The robot's wrist-bend reducer gets its input by belt, and this is the pulley on its shaft. Space is tight: it sits between the reducer and a side cover.

From the reducer's mounting face outward: the reducer's flange reaches 6 mm, the shaft's collar ends at 7, the shaft itself at 18.5, and the inside of the cover is at 24. The shaft is 14 mm in diameter, with a 5 mm DIN 6885 key about 6.5 long and an M4 thread in its end for a low screw and a 1.5 mm disc. The HTD 5M belt, 9 mm wide, runs centred at 14 mm. It comes from a flanged 20-tooth pulley 210 mm away, and the reduction is 1.6:1.

Torque here peaks at 2.2 N·m, and speed at 3750 rpm. Dry room. One per robot, 400 robots a year.

1.6 times 20 teeth makes 32, which is 49.8 mm over the tips. The motor's pulley already has flanges, so this one needs none. That saves width and leaves the outer end open for milling the grooves straight through.

The teeth run from 8.5 to 19 mm, 10.5 wide for a 9 mm belt, and clear the reducer's flange by 2.5 mm. Behind them a short 26 mm hub rests on the shaft's collar at 7 mm. The pulley ends 0.5 mm past the shaft, so the screw and disc clamp it and not the shaft. The disc's outer face is at 20.5, which leaves 3.5 mm for the low screw head.

The key is short. It presses with 2.2 / 0.007 = 310 N on 6.5 × 2 mm, about 24 MPa, which 6061-T6 carries. The body is turned, then grooved and keyed.

The part in CadQuery (millimetres):

```python
"""J5 driven pulley."""

import math
import cadquery as cq

# the input shaft, seen from the belt
SHAFT = 14
SHAFT_LENGTH = 18.5
COLLAR = 7
KEY = 5

BELT_PITCH = 5
GROOVE_D = 3.3
GROOVE_DEEP = 2.2
J5_TEETH = (20, 32)


def pulley_d(teeth):
    return round(teeth * BELT_PITCH / math.pi - 1.14, 2)


J5_PULLEY_TOP = SHAFT_LENGTH + 0.5
teeth = J5_TEETH[1]
radius = pulley_d(teeth) / 2

# hub and toothed rim, with the bore and both lead-in chamfers
blank = (
    cq.Workplane("XZ")
    .polyline([
        (SHAFT / 2 + 0.5, COLLAR),
        (26 / 2 - 0.4, COLLAR),
        (26 / 2, COLLAR + 0.4),
        (26 / 2, 8.5),
        (radius, 8.5),
        (radius, J5_PULLEY_TOP),
        (SHAFT / 2, J5_PULLEY_TOP),
        (SHAFT / 2, COLLAR + 0.5),
    ])
    .close()
    .revolve(360, (0, 0, 0), (0, 1, 0))
)

# round-bottomed belt grooves, open at the rim
groove_run = 0.8
grooves = (
    cq.Workplane("XY", origin=(0, 0, 8))
    .polarArray(radius - GROOVE_DEEP + GROOVE_D / 2 + groove_run / 2, 0, 360, teeth)
    .slot2D(groove_run + GROOVE_D, GROOVE_D)
    .extrude(J5_PULLEY_TOP - 8 + 1)
)

# DIN 6885 keyway for the motor's shaft
low = 0
high = 40
keyway = (
    cq.Workplane("XY", origin=(0, 0, low))
    .box(SHAFT / 2 + KEY * 0.4 + 0.3, KEY, high - low, centered=(False, True, False))
)

result = blank.cut(grooves).cut(keyway)
```
